- Upright plate at the rear of a robot car. It holds the micro servo that swings the tail.
- Datum: the M4 screw that holds it to a bracket. The bracket leg lies on the front face and reaches 8 mm round the screw.
- Servo body 22.8 × 12.2 mm, passing through from the front, long side upright, output to the rear. Its ears, 32.3 mm long in all and centred on the body, are glued to the front face. The output axis is 6.1 mm from the body's upper end.
- A lamp holder begins 13.5 mm to one side of the datum line.
- Loads: 0.177 N m from the stalled servo; a 5 N knock from front or rear anywhere on the plate.
- 1,000 a year, dry rooms.

The bracket leg and the servo's ears share the front face, and that sets the height. With the output axis 30 mm above the screw, the ears begin at 8.55 mm, just clear of the leg.

The window is 23.3 × 12.7 mm, 0.25 mm clear on each side. The plate is 18 mm wide from 12 to 41 mm up, where the ears end, and tapers to 12 mm round ends. Half its width is 9 mm, so it stays clear of the lamp holder. Two more 5 mm holes, at 52.5 and 62.5 mm, are spare.

The window leaves two strips of 2.65 mm. A knock at the top, 55.5 mm above the window's foot, gives 278 N mm / 14.1 mm³ = 20 MPa in 4 mm MDF, which is rated at 23. In 3 mm it would be 35. The margin is small until the glued servo helps.

It is cut by laser. A stalled servo may turn the plate on its single screw; this needs a test.

The model, in CadQuery:

```python
"""Servo plate, laid on its front face: the datum screw is at the origin, and +x is up on the car."""

import math
import cadquery as cq

SIDES = (-1, 1)
PLATE = 4  # MDF
HOLE = 5  # in the plates, for M4
SLOT_PLAY = 0.5  # over what sits in a cut-out
SERVO_AT = 30  # output axis above the tail plate's screw
TAIL_HOLES = (0, 52.5, 62.5)
TAIL_END, TAIL_W, TAIL_FULL = 12, 18, (12, 41)
SERVO_L = 22.8
SERVO_W = 12.2
SERVO_END = 6.1  # from the output to the nearer end
SERVO_MID = SERVO_END - SERVO_L / 2


def lozenge(ends, end_d, full, width):
    """Outline along x: round ends about the two x of ends, and the full width between the two x of full."""
    flanks = []
    for centre, corner, way in zip(ends, full, SIDES):
        run = abs(corner - centre)
        turn = math.atan2(width / 2, -run) - math.acos(end_d / 2 / math.hypot(run, width / 2))
        flanks.append((centre + way * end_d / 2 * math.cos(turn), end_d / 2 * math.sin(turn)))
    (x0, y0), (x1, y1) = flanks
    return (
        cq.Workplane("XY")
        .moveTo(x0, y0)
        .lineTo(full[0], width / 2)
        .lineTo(full[1], width / 2)
        .lineTo(x1, y1)
        .threePointArc((ends[1] + end_d / 2, 0), (x1, -y1))
        .lineTo(full[1], -width / 2)
        .lineTo(full[0], -width / 2)
        .lineTo(x0, -y0)
        .threePointArc((ends[0] - end_d / 2, 0), (x0, y0))
        .close()
    )


outline = lozenge((TAIL_HOLES[0], TAIL_HOLES[-1]), TAIL_END, TAIL_FULL, TAIL_W)
plate = (
    outline
    .pushPoints([(x, 0) for x in TAIL_HOLES])
    .circle(HOLE / 2)
    .pushPoints([(SERVO_AT + SERVO_MID, 0)])
    .rect(SERVO_L + SLOT_PLAY, SERVO_W + SLOT_PLAY)  # window for a 9 g micro servo
    .extrude(PLATE)
)

result = plate
```
